We need the front cover of a contactor, 200,000 a year. Fitters pull it off by hand to reach the contacts. Fitted, it must keep a 50 N finger push from working them.

Datum: middle pole, mid-height, front face of the cap beneath; z forward, mm.

- Housing: x = -30 to 45. Cap: tenons at x = -3.5 and 14.5, y 8 to 18, to z = 6; a guide flange, x = -2.5 to 13.5, y -17 to -9, to z = 3.2.
- Terminal guards, above and below: bodies start at y = ±31.2, drafted to ±31.3 at the front edge; at x = -20, 0 and 20 tongues 10.6 wide reach in to ±26.4, fronts at z = 7.5. Ledges 7 wide at x = ±10 face inward at y = ±31.4 and end at z = -0.7.
- Control screws: 6.4 driver ways at x = 36.5, y = ±31.5.
- Moving pusher: two 6 x 6 prongs at x = 0.5 and 10.5, y = 0, fronts at z = 9.5. Two barriers move with them, 1.2 thick at x = ±10, y -7.5 to 7.5, fronts at z = 5.7. The first contact changes after 1.5 of travel.
- Window: 23 x 20 x 1.2, centred on (5.5, -6); side clips catch 6.8 behind its back. A label tag, 17.5 x 7 x 1, lies under it at y = -11.
- Round plug, 6 across, at (-4, -26).

The cover comes off for every inspection, so its hooks must bend without tiring. I mould it in flame-retardant polycarbonate, unfilled and tough, with 1.5 mm walls.

Four hooks, 5 mm wide and 1.3 mm thick at the root, have 9.4 mm to bend in. Their barbs catch the ledges by 0.6 mm, but on the way they pass the guards' front edges by 0.7 mm, so the strain is 1.5 x 1.3 x 0.7 / 9.4² = 1.5%. The barbs slope on both sides, about 29° on the holding side, so a straight pull releases them. I estimate 23 N for all four, to be tested. A 1.3 mm high notch at the lower right corner takes a screwdriver if they stick.

The window's seat is 0.6 mm ahead of the prongs, and its collar, notched for the barrier at x = 10, is only 0.5 mm ahead of that. A 50 N push may still bring them together, but the contacts need another 1.5 mm; this is to be tested.

The cover is 62 mm high, but only 52.6 mm to the right of x = 32, which leaves the control screws' driver ways free. Its ends are cut out to z = 7.6 over the guards.

The part in build123d (millimetres):

```python
"""Cover. Here z counts from the panel: the brief's datum, the cap's front face, is at z = 101."""

from build123d import *

DRAFT, WALL, THIN, PLAY, SLIP = 0.5, 2, 1.5, 0.3, 0.2
HEIGHT, LEFT, RIGHT = 127, -30, 45
MID = (LEFT + RIGHT) / 2
POLES = (-20, 0, 20)
PHASE_WALLS = (-10, 10)
CAP_Z = 101
GUARD_Z = 108.5
FRONT = 112.5
STROKE = 6
FOOT_END = -63
TOP = FOOT_END + HEIGHT
BARRIER = (1.2, 15)
BARRIER_TOP = CAP_Z + STROKE - PLAY
WINDOW_X = 5.5
CAP_Y = 26.3
CHANNEL_W = 11
COVER_Y, COVER_STEP, COVER_SLANT, COVER_EDGE, COVER_ROUND = 31, 32, 2.5, 110.2, 2
BARB_L = 2
COVER_BARB = 1
RIB_T = 1.2
LATCH_W = 5
LATCH_Z = 99.2
PRY = (8, 1.3)
HOOK_ROOT = GUARD_Z + 0.5
PANE_W, PANE_Y, PANE_T, COLLAR_Z = 23, (-16, 4), 1.2, 104.5
PANE_Z = FRONT - SLIP - PANE_T
SIGHT_Y, TAG_Y, TAG_W, TAG_T = (-4.3, 3.5), (-14.5, -7.5), 17.5, 1
PEG_AT = (-4, -26)
PEG_D = 6
PEG_L = 3.7
TENON_W, TENON_Y, TENON_H, TENON_PITCH = 4, (8, 18), 6, 18  # an add-on block slides over two tenons and a guide flange
CUT = Mode.SUBTRACT
PLANES = {"x": Plane.YZ, "y": Plane.ZX, "z": Plane.XY}
BOTH_ENDS = (Rot(0, 0, 0), Rot(0, 0, 180))


def span(width, middle=0):
    return middle - width / 2, middle + width / 2


def inset(ends, by):
    return ends[0] + by, ends[1] - by


def drafted(sketch, ends, along, mode, angle):
    """Extrudes a sketch from ends[0] to ends[1]; it narrows by the draft angle on the way."""
    plane, depth = PLANES[along].offset(ends[0]), ends[1] - ends[0]
    solid = Solid.extrude(plane * sketch.face(), plane.z_dir * depth)
    sides = [f for f in solid.faces() if abs(f.normal_at().dot(plane.z_dir)) < 0.5]
    add(solid.draft(sides, plane, angle if depth > 0 else -angle) if angle else solid, mode=mode)


def pad(x, y, z, mode=Mode.ADD, along="z", r=0, angle=DRAFT):
    """A rectangular pad or pocket between three pairs of limits."""
    u, v, ends = {"x": (y, z, x), "y": (z, x, y), "z": (x, y, z)}[along]
    with BuildSketch(mode=Mode.PRIVATE) as outline:
        with Locations((sum(u) / 2, sum(v) / 2)):
            Rectangle(abs(u[1] - u[0]), abs(v[1] - v[0]))
        if r:
            fillet(outline.vertices(), r)
    drafted(outline.sketch, ends, along, mode, angle)


def boss(d, ends, mode=Mode.ADD, along="z", angle=DRAFT):
    """A round boss or hole at the present locations."""
    with BuildSketch(mode=Mode.PRIVATE) as outline:
        Circle(d / 2)
    drafted(outline.sketch, ends, along, mode, angle)


def prism(points, ends, mode=Mode.ADD, along="z", angle=0):
    """A polygon, in (y, z), (z, x) or (x, y), extruded along x, y or z."""
    drafted(Face(Wire.make_polygon(points)), ends, along, mode, angle)


def cover_body(wall=0):
    """The cover's outside, or with a wall the room in it."""
    left, right = inset((LEFT, RIGHT), 0.4 + wall)
    with BuildPart() as body:
        pad((LEFT, COVER_STEP - wall), span(2 * (COVER_Y - wall)), (CAP_Z, FRONT))
        pad((MID, right), span(2 * (CAP_Y - wall)), (CAP_Z, FRONT))
        with BuildSketch(Plane.XZ) as section:
            with BuildLine():
                crown = ThreePointArc((left + COVER_SLANT, COVER_EDGE - wall), (MID, FRONT - wall), (RIGHT, COVER_EDGE - 0.5 - wall))
                Polyline(crown @ 1, (RIGHT, CAP_Z), (left, CAP_Z), crown @ 0)
            make_face()
            fillet(section.vertices().sort_by(Axis.X)[1], COVER_ROUND - wall)
        extrude(amount=COVER_Y, both=True, mode=Mode.INTERSECT)
    return body.part


def cover_hook():
    """A long, thin hook whose barb slopes both ways, so that the cover pulls off by hand"""
    root, tip = HOOK_ROOT, LATCH_Z - BARB_L
    with BuildPart() as hook:
        prism([(COVER_Y - 1.4, root), (COVER_Y - 0.1, root), (COVER_Y, LATCH_Z + BARB_L - SLIP), (COVER_Y + COVER_BARB, LATCH_Z), (COVER_Y, tip), (COVER_Y - 1, tip)],
              span(2 * LATCH_W), along="x")
        pad(span(LATCH_W), (0, TOP), (root, tip), Mode.INTERSECT)
    return hook.part


pane, seat = inset(span(PANE_W, WINDOW_X), -0.1), PANE_Z
outside, room, hook = cover_body(), cover_body(THIN), cover_hook()
with BuildPart() as cover:
    add(outside)
    add(room, mode=CUT)
    with Locations(*BOTH_ENDS):
        pad(span(POLES[2] - POLES[0] + CHANNEL_W + SLIP), (CAP_Y, COVER_Y + 1), (CAP_Z, GUARD_Z + 0.1), CUT)
    add([Pos(x, 0) * end * hook for x in PHASE_WALLS for end in BOTH_ENDS])
    pad((RIGHT - PRY[0], RIGHT), (-COVER_Y, PRY[0] - CAP_Y), (CAP_Z, CAP_Z + PRY[1]), CUT)  # notch for a screwdriver
    # Window: collar, seat, sight opening, slots for the clips and a pocket for the tag
    pad(inset(pane, -THIN), inset(PANE_Y, -THIN), (seat, COLLAR_Z))
    pad(inset(pane, 3.3), (PANE_Y[0], SIGHT_Y[0] - THIN), (COLLAR_Z, seat - TAG_T - THIN), CUT)
    pad(pane, inset(PANE_Y, -0.1), (seat, FRONT), CUT, angle=0)
    pad(pane, SIGHT_Y, (seat, COLLAR_Z), CUT, angle=-DRAFT)
    for x in ((pane[0], pane[0] + 1.8), (pane[1] - 1.8, pane[1])):
        pad(x, (PANE_Y[0] + 1, 0), (seat, COLLAR_Z), CUT, angle=-DRAFT)
    pad(span(TAG_W + SLIP, WINDOW_X), inset(TAG_Y, -0.1), (seat, seat - TAG_T), CUT, angle=0)
    pad(span(BARRIER[0] + WALL, PHASE_WALLS[1]), span(BARRIER[1]), (COLLAR_Z, BARRIER_TOP + 0.5), CUT)
    for x in span(TENON_PITCH, WINDOW_X):  # ribs either side of the cap's tenons keep both rows of hooks engaged
        for y in inset(TENON_Y, -0.1 - RIB_T / 2):
            pad(span(TENON_W, x), span(RIB_T, y), (seat, CAP_Z + TENON_H - THIN))
    with Locations(PEG_AT):
        boss(PEG_D + 2.4, (seat, FRONT - SLIP - PEG_L + 1), angle=0)
        boss(PEG_D - 0.05, (FRONT, GUARD_Z), CUT, angle=0)

result = cover.part
```
